Air leaves a robot vacuum's dust bin through a filter in its rear wall, and the owner pulls the filter out by hand to tip out the dirt. The wall is 2.5 mm thick with a window of 95.6 x 38.6 mm, corners 3 mm; the filter is a pleated pack of 92.6 x 35.6 x 9 mm with a 3 mm foam and a 0.3 mm mesh on its dirty side. When the bin is lowered straight down into the robot, an air duct's flat face ends up 3.68 mm behind the wall's outside (both lean alike, by 0.5° of draft), to be sealed by a foam gasket 3 mm thick and 101 x 45 mm outside against 2,200 Pa of suction, without the gasket being caught on the way down past the rear edge of the robot's opening, which is bevelled 2.1 mm back over 2.5 mm of height; 200,000 robots a year each need one holder for all this.

It has to seal in the window and still come out by hand, so I mould it in soft TPE and make its body 96 x 39 mm, 0.4 mm larger than the window. The squeeze holds it and seals it. Walls of 1.7 mm leave a pocket that fits the pack, and 14 mm of depth takes pack, foam and mesh.

Suction pulls the pack rearward with 2,200 Pa × 0.0033 m² = 7 N. It lies against a ledge 2.3 mm wide all round, with two bars across the opening.

Outside the wall a 1.4 mm flange carries the gasket. That leaves 2.28 mm for 3 mm of foam, a squeeze of 24%, which is in the lower part of the 20 to 50% at which soft foam seals. A ramp along the flange's lower edge stands in front of the gasket's edge as the bin goes down, and stops 0.68 mm short of the duct. It covers 1.6 of the foam's 3 mm, along 88 of its 101 mm; the bevel of the robot's opening starts behind the foam's face and presses in the rest. A tab 14 mm high reaches 12 mm out at one side for the fingers. Flat on the wall to its end, it would let no finger behind it, so its last 4 mm are bevelled by 0.8 mm on the side toward the wall: a fingernail gets under there and lifts it.

The model, in build123d:

```python
"""Filter frame. z runs into the bin from the outside of its rear wall, and y runs down. Suction presses the media onto the grid in the flange, which carries the gasket behind a ramp, and has a tab by which it is pulled to empty the bin."""

from build123d import *

DRAFT = 0.5
FILTER = (96, 39)
FILTER_DEEP = 14


def rect(x0, x1, y0, y1, r=0):
    with BuildSketch() as sketch:
        with Locations(((x0 + x1) / 2, (y0 + y1) / 2)):
            Rectangle(abs(x1 - x0), abs(y1 - y0))
        if r:
            fillet(sketch.vertices(), r)
    return sketch.sketch


def plate(long, wide, r=0, at=(0, 0)):
    return rect(at[0] - long / 2, at[0] + long / 2, at[1] - wide / 2, at[1] + wide / 2, r)


def oval(long, wide, at=(0, 0), turn=0):
    with BuildSketch() as sketch:
        with Locations(at):
            SlotOverall(long, wide, rotation=turn)
    return sketch.sketch


def poly(*corners, r=0):
    """A closed outline. A corner [x, y] in a list is a point on an arc between its neighbours."""
    spots = [Vector(*corner) for corner in corners]
    edges = []
    for k, (here, after) in enumerate(zip(corners, corners[1:] + corners[:1])):
        if isinstance(here, list):
            edges.append(Edge.make_three_point_arc(spots[k - 1], spots[k], spots[(k + 1) % len(spots)]))
        elif not isinstance(after, list):
            edges.append(Edge.make_line(here, after))
    face = Face(Wire(edges))
    face = face if face.normal_at().Z > 0 else -face
    return Sketch([face.fillet_2d(r, face.vertices()) if r else face])


def drafted(sketch, z0, z1, draft=DRAFT, on=Plane.XY):
    """The sketch as it is at z0, carried to z1 and narrowing by the draft on its way."""
    solids = []
    for face in sketch.faces():
        solid = Solid.extrude(face.moved(Pos(0, 0, z0)), (0, 0, z1 - z0))
        if draft and abs(z1 - z0) > 3:
            solid = solid.draft([wall for wall in solid.faces() if abs(wall.normal_at().Z) < 0.01], Plane((0, 0, z0), z_dir=(0, 0, z1 - z0)), draft)
        solids.append(on.location * solid if isinstance(on, Plane) else on * solid)
    return solids[0] if len(solids) == 1 else Compound(solids)


def each(sketches, *sizes):
    return [solid for sketch in (sketches if isinstance(sketches, list) else [sketches]) for solid in drafted(sketch, *sizes).solids()]


def pad(sketches, z0, z1, draft=DRAFT, on=Plane.XY):
    add(each(sketches, z0, z1, draft, on))


def pocket(sketches, z0, z1, draft=DRAFT, on=Plane.XY):
    """Cuts from the mouth at z0 to the bottom at z1."""
    add(each(sketches, z0, z1, draft, on), mode=Mode.SUBTRACT)


long, high = FILTER
foot = high / 2 + 3.05
tip = long / 2 + 15  # the tab's end
with BuildPart() as frame:
    pad(plate(long + 6, high + 6, 5) + oval(24, 14, (long / 2 + 3, 0)), -1.4, 0)
    pad(poly((foot - 1, 0), (foot + 2, 0), (foot + 2, -1.4), (foot + 0.6, -3), (foot, -3), (foot, -1.4), (foot - 1, -1.4)), 4 - long / 2, long / 2 - 4, 0, Plane.YZ)
    pad(plate(long, high, 3), 0, FILTER_DEEP)
    pocket(plate(long - 3.4, high - 3.4, 1.2), FILTER_DEEP, 0)
    pocket([plate(long / 3 - 4, high - 8, 1, (x * (long / 3 - 2), 0)) for x in (-1, 0, 1)], 0, -1.4)
    pocket(poly((tip - 5, 0.2), (tip + 1, -1), (tip + 1, 0.2)), -8, 8, 0, Plane.XZ)  # bevels the tab's last 4 by 0.8 toward the wall, for a fingernail

result = frame.part
```
